Forty axles a year are to drive the 490 mm wide conveyors of a food packing line, two on each line. Measured from the outer face of one conveyor side, two sprockets with hubs 60 long sit at 106 and 384 mm, a flange bearing 26 long stands outside that face with its balls 8 mm out, and a gearmotor 140 long is flanged to the far side's outer face at 490, with its hollow shaft over the axle. Bearing, sprockets and gearmotor can be had with bores of 20, 25 or 30 mm and standard keyways. The gearmotor gives 44 N m and 80 at peak, when the belts pull 1,100 N, shared by both sprockets; the axle turns at 56 rpm and is hosed down.

Bending and twist at the sprocket next to the gearmotor decide the diameter. At peak the gearmotor's middle carries 490 N, 176 mm away, which makes 86 N m. A 25 mm axle has 21 mm left under its 4 mm keyway, so bending makes 86,000 / 909 = 95 MPa and twist 44, together √(95² + 3 x 44²) = 122 MPa. A 20 mm axle would have 16.5 left and 250 MPa, over the 210 at which 304 yields.

The axle is sawn from 304 bar and ground to 24.95, so that sprockets and bearing slide on. It is 641 long: flush with the bearing's end and 15 short of the gearmotor's.

Three keyways, 8 wide and 50 long, lie in one line, so they are milled in one clamping. They centre on 106, 384 and 575. Both ends taper by 0.4 over 2 mm to lead into the bores.

CAD program (CadQuery, mm):

```python
"""Belt drive axle."""

import cadquery as cq

CELL_W = 1260
SKIN = 2
POST_D = 100
POST_FACE = SKIN + POST_D
SIDE_T = 3
AXLE_D = 25
BELT_EDGE = 3
UNIT_L = 26
GEARMOTOR_L = 140
KEY = (8, 7, 50)
LANE_Y = (215, 630)
RUN_W = 80
BELT_Y = (660, CELL_W - POST_FACE - 8)
INFEED_LANE = 200
SPROCKET_Y = {"lane": [LANE_Y[0] + SIDE_T + BELT_EDGE + RUN_W / 2, LANE_Y[1] - SIDE_T - BELT_EDGE - RUN_W / 2],
              "belt": [BELT_Y[0] + SIDE_T + BELT_EDGE + INFEED_LANE / 2, BELT_Y[1] - SIDE_T - BELT_EDGE - INFEED_LANE / 2]}
KEY_DEPTH = 4
AXLE_PLAY = 0.05
AXLE_R = (AXLE_D - AXLE_PLAY) / 2


def axle_layout(kind, driven):
    """Its ends and its keys along the axle, from the outer face of the side without the gearmotor."""
    y0, y1 = LANE_Y if kind == "lane" else BELT_Y
    keys = [y - y0 for y in SPROCKET_Y[kind]] + [y1 - y0 + GEARMOTOR_L - 55]
    return -UNIT_L, y1 - y0 + (GEARMOTOR_L - 15 if driven else UNIT_L), keys if driven else []


def axle_profile(start, end):
    """Radius and place; each end has a lead-in."""
    return [(AXLE_R - 0.4, start), (AXLE_R, start + 2), (AXLE_R, end - 2), (AXLE_R - 0.4, end)]


kind = "belt"
driven = True

start, end, keys = axle_layout(kind, driven)
part = (
    cq.Workplane("XY")
    .polyline([(start, 0), (end, 0)] + [(x, r) for r, x in reversed(axle_profile(start, end))])
    .close()
    .revolve(360, (0, 0, 0), (1, 0, 0))
)
if keys:
    keyways = (
        cq.Workplane("XY")
        .workplane(offset=AXLE_D / 2 - KEY_DEPTH)
        .pushPoints([(x, 0) for x in keys])
        .slot2D(KEY[2], KEY[0])
        .extrude(AXLE_D)
    )
    part = part.cut(keyways)

result = part
```
